400,000 a year of this clockwise propeller, seen from above, for a toy quadcopter with two of them. Its other two motors turn anticlockwise and take the mirror image of this propeller on the same shaft.

It goes on a plain 0.8 mm motor shaft that stands 4.6 mm above the motor's top face; take that face as zero. The owner pushes it on and pulls it off by hand. Round the shaft the canopy has a collar of 3.6 mm radius, 1.2 mm high, with a 4.5 mm hole; elsewhere the canopy stays below 1.6 mm. The next rotor's axis is 32.5 mm away and its disc is the same size. Nothing may stand higher than 10 mm.

It must lift 4.25 g at about 37,000 rpm for no more than 0.2 mN m, and run at up to 55,000 rpm. It will hit walls and furniture in dry rooms at 5 to 40 °C.

Blades that hit walls should bend before they break, so I mould them in PA6, with a parting line that follows the twist.

A 30 mm diameter leaves 2.5 mm to the next disc. Lifting 0.042 N through it draws air down at about 5 m/s. At three quarters of the radius the blade moves at 44 m/s, so the air meets it at 6.5°. A 15 mm pitch sets the blade at 12° there, which leaves 5.5° of attack. The thrust and torque still need a test.

The blade is widest, 4.45 mm in plan, at 8 mm radius. Measured upright, it thins from 0.85 mm near the hub (0.78 mm square to the blade) to 0.6 mm outboard, and further at the tip. At 55,000 rpm a 0.026 g blade pulls 7 N on 1.8 mm² at its root, about 4 MPa.

The bore has three flats on a 0.7 mm circle. They should grip the shaft yet give way to a hand, which needs a test, and a cone leads it in. The bore is 3.3 mm deep, so the hub stops 1.3 mm above the motor.

The mirror image of this propeller also fits the shaft but would push down on a clockwise motor, and without a mark the owner could easily mix the two up. So both blades have a letter A on top, 1.5 mm high and raised 0.1 mm, 5 mm from the axis; one on each keeps the balance. A mirrored A is still an A, so I ask the other propeller's designer for a B of the same size in its place. The owner's instructions must show which two motors take A.

CAD program (CadQuery, mm):

```python
"""Propeller A, top up. z = 0 is the hub's foot, 1.3 mm above the motor's top face.

MOTOR_FOOT, MOTOR_TOP and HUB_Z are heights above the ground that the quadcopter stands on.
"""

import math
import cadquery as cq

MOTOR_L = 12.0
MOTOR_FOOT = 7.7
MOTOR_TOP = MOTOR_FOOT + MOTOR_L
SHAFT_OUT = 4.6
HUB_Z, HUB_R, HUB_FOOT_R, HUB_H = 21.0, 1.55, 1.45, 4.7
HUB_BORE, HUB_GRIP_D, HUB_BORE_DEPTH = 0.9, 0.7, MOTOR_TOP + SHAFT_OUT - HUB_Z  # three flats in the bore grip the 0.8 mm shaft
BLADE_Z, BLADE_PITCH, BLADE_STEEPEST = 2.7, 15.0, 0.45
BLADE_LAND, BLADE_CAMBER = 0.2, 0.05  # thickness of the edges; rise of the middle line, in chords
BLADE = [(0.8, 1.0, -1.1, 1.2), (2.5, 1.3, -1.55, 0.85), (5.0, 1.65, -2.2, 0.7), (8.0, 1.85, -2.6, 0.65), (11.0, 1.75, -2.4, 0.6),
         (13.0, 1.45, -1.9, 0.6), (14.3, 0.95, -1.2, 0.5), (14.8, 0.55, -0.7, 0.4), (15.0, 0.2, -0.3, 0.3)]
MARK_OUT, MARK_H = 5.0, 0.1  # the letter A on each blade: from the axis to its middle, and its rise, measured upright


def blade_slope(radius):
    return min(BLADE_PITCH / (2 * math.pi * radius), BLADE_STEEPEST)


def blade_point(hand, radius, y, up):
    """A point of the section at that radius: y along the chord, and up from it."""
    return hand * y, BLADE_Z + y * blade_slope(radius) + up


hand = -1

sections = []
for radius, lead, trail, thick in BLADE:
    middle, camber = (lead + trail) / 2, BLADE_CAMBER * (lead - trail)
    upper, lower = (
        [blade_point(hand, radius, y, up) for y, up in ((trail, face * BLADE_LAND), (middle, camber + face * thick), (lead, face * BLADE_LAND))]
        for face in (0.5, -0.5)
    )
    section = (
        cq.Workplane("YZ", origin=(radius, 0, 0))
        .moveTo(*upper[0])
        .spline(upper[1:], includeCurrent=True)
        .lineTo(*lower[2])
        .spline([lower[1], lower[0]], includeCurrent=True)
        .close()
    )
    sections.append(section.val())
blade = cq.Workplane(obj=cq.Solid.makeLoft(sections))

# an A, 1.5 high, its top toward the blade's tip; it follows the blade's upper face
mark = (
    cq.Workplane("XY", origin=(MARK_OUT, 0, 0))
    .polyline([(-0.75, 0.75), (-0.75, -0.75), (0.75, -0.15), (0.75, 0.15)])
    .close()
    .extrude(HUB_H)
    .polyline([(-0.85, 0.52), (-0.85, -0.52), (0.45, 0)])
    .close()
    .cutBlind(HUB_H)
    .polyline([(-0.4, 0.4), (-0.4, -0.4), (-0.15, -0.4), (-0.15, 0.4)])
    .close()
    .extrude(HUB_H)
    .intersect(blade.translate((0, 0, MARK_H)))
)

prop = (
    cq.Workplane("XZ")
    .moveTo(0, 1.0)
    .lineTo(HUB_BORE / 2 + 0.15, 0)
    .lineTo(HUB_FOOT_R, 0)
    .lineTo(HUB_R, BLADE_Z - 0.9)
    .lineTo(HUB_R, HUB_H - HUB_R + 0.2)
    .ellipseArc(HUB_R, HUB_R - 0.2, 0, 90)
    .close()
    .revolve(360, (0, 0, 0), (0, 1, 0))
)
for turn in (0, 180):
    prop = prop.union(blade.rotate((0, 0, 0), (0, 0, 1), turn))
    prop = prop.union(mark.rotate((0, 0, 0), (0, 0, 1), turn))

grip = cq.Workplane("XY").polygon(3, 2 * HUB_GRIP_D).extrude(HUB_BORE_DEPTH)
bore = cq.Workplane("XY").circle(HUB_BORE / 2).extrude(HUB_BORE_DEPTH).intersect(grip)

result = prop.cut(bore)
```
